Seven compression stages of a turbomolecular pump each need a ring of fixed blades, and since the one-piece rotor is already in place, each ring comes as two equal halves pushed in from the sides: 14 a pump, 2,800 a year. Zero is the face of the spacer ring that the half lies on; the next spacer pinches it outside a 403 mm diameter, in a recess 414 mm across and 0.8 mm deep, while the rotor has a 240 mm drum and rows of blades that end at -1.5 mm and begin again at 6.5 mm, and needs 1.5 mm of running gap to them. The rotor's blades span 260 to 400 mm, slope at 20 degrees and fall counter-clockwise seen from above, so the fixed ones must slope the other way; the running gas load is at most 80 Pa × 0.04 m² = 3 N, in vacuum, with bakes at 80 C.

The spacers leave 0.8 mm for the rim, and the gas pushes with only 3 N, so a half ring of 0.8 mm sheet is enough. It is cut by laser and its 32 vanes are bent up, which at 2,800 a year saves a press tool. The sheet is 5052-H32, which takes the tight bend, with an inside radius of 0.8 mm.

The vanes rise counter-clockwise at 18 degrees, against the rotor's slope, and end 5 mm up, 1.5 mm below the next row. Beyond the bend they widen outward with their windows, from 8.7 mm at the inner end to 13.5 mm, where that height stops them. Slots 0.8 mm wide free their ends for bending.

Each vane hangs on a 3 mm spoke, which ties the inner band to the pinched rim. The band's 244 mm bore clears the drum by 2 mm. The rim is 413.8 mm across, to drop into the 414 mm recess, and the halves meet with a 0.2 mm gap.

CAD program (build123d, mm):

```python
"""Outlet stator."""

from collections import namedtuple
from math import cos, pi, radians, sin, tan
from build123d import *

PLAY = 0.2
Stage = namedtuple("Stage", "blades angle height root_d thick corner drum_d vanes tilt room")
OUTLET = Stage(48, 20, 6, 260, 1.3, 2, 240, 64, 18, 5)
RIM_D = 414
DRUM_GAP = 2
SPLIT = 0.2
SHEET_T, SPOKE_W, SLOT_W, WINDOW_R = 0.8, 3, 0.8, 199


def vane_bend(stage):
    """The length of sheet in a vane's bend, whose inside radius is one thickness."""
    return radians(stage.tilt) * 1.38 * SHEET_T


def vane_window(stage):
    """The opening from the spoke along x to the next one."""
    root, spread = stage.root_d / 2, tan(2 * pi / stage.vanes)
    return [(root, SPOKE_W), (WINDOW_R, SPOKE_W), (WINDOW_R, WINDOW_R * spread), (root, root * spread)]


def vane_outline(stage):
    """A vane beyond its bend: it fills its window, as far as the room between the rotor's rows allows."""
    inner, outer, spread = stage.root_d / 2 + SLOT_W, WINDOW_R - SLOT_W, tan(2 * pi / stage.vanes)
    lost, tilt = SPOKE_W + vane_bend(stage) + SLOT_W, radians(stage.tilt)
    widest = (stage.room - SHEET_T * (2 - cos(tilt))) / sin(tilt)
    return [(inner, 0), (outer, 0), (outer, widest), ((widest + lost) / spread, widest), (inner, inner * spread - lost)]


stage = OUTLET

hinge = Axis((0, SPOKE_W, 2 * SHEET_T), (1, 0, 0))
slope = Plane(Pos(hinge.position) * Rot(stage.tilt, 0, 0) * Pos(0, 0, -2 * SHEET_T))
with BuildPart() as vane:
    with BuildSketch(slope):
        Polygon(vane_outline(stage), align=None)
    extrude(amount=SHEET_T)
    revolve(vane.faces().sort_by(Axis.Y)[0], -hinge, stage.tilt)
with BuildPart() as stator:
    with BuildSketch():
        Circle((RIM_D - PLAY) / 2)
        Circle(stage.drum_d / 2 + DRUM_GAP, mode=Mode.SUBTRACT)
        with PolarLocations(0, stage.vanes // 2, 0, 180):
            Polygon(vane_window(stage), align=None, mode=Mode.SUBTRACT)
    extrude(amount=SHEET_T)
    split(bisect_by=Plane.ZX.offset(SPLIT / 2))
    with PolarLocations(0, stage.vanes // 2, 0, 180):
        add(vane.part)

result = stator.part
```
